A worm gear tilts a solar roof, and its aluminium housing is open on one side so that the wheel can go in. Please design the lid, which also carries the wheel's second bearing.

Measured along the wheel's axis from the wheel's middle: the toothed rim ends at 6 mm and the housing's outer face is at 11.5. The opening is a round bore of 54 mm. The wheel's hub, 20 mm thick, reaches to 11.3 and runs in a bush 22 mm outside and 5 long, which goes in from outside. A shaft passes through the hub, so the middle must stay open.

At the peak torque of 22 N m the bush takes about 0.5 kN sideways, and the wheel pushes outward with up to 0.2 kN. It works outdoors, in dust. Two a year.

The lid has to close the bore, centre a bush and stop the wheel from drifting outward, all within 5.5 mm.

It is a turned disc that ends flush with the housing. Its rim is 4 mm wide and 54.06 across, so it presses into the 54 mm bore and needs no screws. A chamfer of 0.3 starts it straight.

In the middle a boss of 26 mm reaches inward to 6.1, which leaves the wheel 0.1 of side play. Outside the boss the disc starts at 7.5, so it stays 1.5 mm from the teeth and only the boss can rub. The bush's seat is reamed to 22 right through, with a lead-in outside and 2 mm of boss round it. On the bush, 0.5 kN makes 5 MPa.

Aluminium 6061 is strong enough for that, and it expands with the housing, so the press fit holds in heat and cold.

The model, in CadQuery:

```python
"""Large wheel cap."""

import cadquery as cq

LEAD_IN = 0.3
CAP_RIM = 4

face, width, hub, pocket = 12, 23, 20, 54

inner, outer, boss, seat = face / 2 + 0.1, width / 2, hub + 6, pocket + 0.06

# The rim, with a lead-in on its inner end
cap = (
    cq.Workplane("XY", origin=(0, 0, outer - CAP_RIM))
    .circle(seat / 2)
    .extrude(CAP_RIM)
    .faces("<Z")
    .edges()
    .chamfer(LEAD_IN)
)

# The boss
cap = cap.union(
    cq.Workplane("XY", origin=(0, 0, inner))
    .circle(boss / 2)
    .extrude(outer - CAP_RIM - inner)
)

# For the bush of a wheel's hub
result = (
    cap.faces(">Z")
    .workplane()
    .hole(hub + 2)
    .faces(">Z")
    .edges(cq.selectors.RadiusNthSelector(0))
    .chamfer(LEAD_IN)
)
```
